- Half of a clamp that joins a cross bar to a leg of a drone's landing gear. A mirrored half closes it from the other side of the plane y = 0.
- Datum: where the two tube axes meet. This half lies on the -y side.
- Leg: 18 mm tube along x, running through unbroken.
- Bar: 14 mm tube in the same plane, leaning 16° from z toward +x. It ends 14 mm short of the datum.
- Both tubes are cross-drilled 4.2 mm along y for M4 bolts: the leg at the datum, the bar 30 mm out along its axis. The bolts grip 24 mm over both halves.
- Load: about 40 N along the bar in a hard landing, and knocks.
- Mud, fertiliser, rinsing.
- Quantity: 1,200 a year.

The leg passes through unbroken, so a clamp in halves can be fitted after the leg is built in. Glass-filled nylon is enough for 40 N, doesn't corrode, and at 1,200 a year moulds cheaply with a simple open-and-shut tool: both tube seats are open half-rounds facing the parting plane.

The shell stops 0.15 mm short of that plane. The halves therefore leave a 0.3 mm gap, and the bolts squeeze the tubes before the shells meet. The leg's seat is 36 mm long and the bar's arm reaches 42 mm, 12 mm past its bolt. The walls are 2.8 mm round the leg and 2.6 mm round the bar, near enough alike to cool evenly.

Flat 9 mm pads bring both bolts to the same grip, so one bolt length serves. The end faces lean 2° to leave the mould.

CAD program (FreeCAD, mm):

```python
"""Left brace shell."""

import FreeCAD as App
import Part
from FreeCAD import Vector

GEAR_D = 18
LEG_LEAN = 16
BAR_D = 14
SHELL_GAP = 0.15
TEE_L = 36
TEE_D = 23.6
TEE_WALL = 2.55
TEE_BRANCH = 42
TEE_PLAY = 0.1
TEE_PAD_D = 9
TEE_BOLT_UP = 30
BOLT_GRIP, BOLT_HOLE = 24, 4.2
X, Y = Vector(1, 0, 0), Vector(0, 1, 0)


def turn(axis, angle):
    return App.Placement(Vector(), App.Rotation(axis, angle))


def rise(height):
    return App.Placement(Vector(0, 0, height), App.Rotation())


def put(shape, place):
    return shape.transformed(place.toMatrix())


def centred_cylinder(radius, length):
    return Part.makeCylinder(radius, length, Vector(0, 0, -length / 2))


BRACE_BOLTS = [(turn(X, 90), BOLT_GRIP), (turn(Y, LEG_LEAN) * rise(TEE_BOLT_UP) * turn(X, 90), BOLT_GRIP)]


def tee_body(tube, tilt):
    """The run lies along x; the branch takes a tube, tilted from z."""
    run = put(centred_cylinder(TEE_D / 2, TEE_L), turn(Y, 90))
    branch = put(Part.makeCylinder((tube + TEE_PLAY) / 2 + TEE_WALL, TEE_BRANCH), turn(Y, tilt))
    return run.fuse(branch).removeSplitter()


def brace_seats(past):
    """Where the leg and the cross bar lie, drawn on by past."""
    leg = put(centred_cylinder(GEAR_D / 2, TEE_L + 2 * past), turn(Y, 90))
    bar = put(Part.makeCylinder(BAR_D / 2, TEE_BRANCH + past), turn(Y, LEG_LEAN))
    return leg.fuse(bar).removeSplitter()


side = -1

shell = tee_body(BAR_D, LEG_LEAN)
for place, grip in BRACE_BOLTS:
    shell = shell.fuse(put(centred_cylinder(TEE_PAD_D / 2, grip), place))
shell = shell.removeSplitter()

for place, length in ((turn(Y, -90), TEE_L / 2), (turn(Y, 90), TEE_L / 2), (turn(Y, LEG_LEAN), TEE_BRANCH)):
    end = Part.makeBox(TEE_D + 2, 2 * TEE_D, 2, Vector(-(TEE_D + 2) / 2, -TEE_D, 0))
    shell = shell.cut(put(end, place * rise(length) * turn(X, -2 * side)))  # draft on the ends

shell = shell.cut(brace_seats(1))
for place, _ in BRACE_BOLTS:
    shell = shell.cut(put(centred_cylinder(BOLT_HOLE / 2, BOLT_GRIP + 2), place))

half = Part.makeBox(100, 50, 100, Vector(-50, side * (SHELL_GAP + 25) - 25, -50))
shell = shell.common(half).removeSplitter()

result = shell
Part.show(result)
```
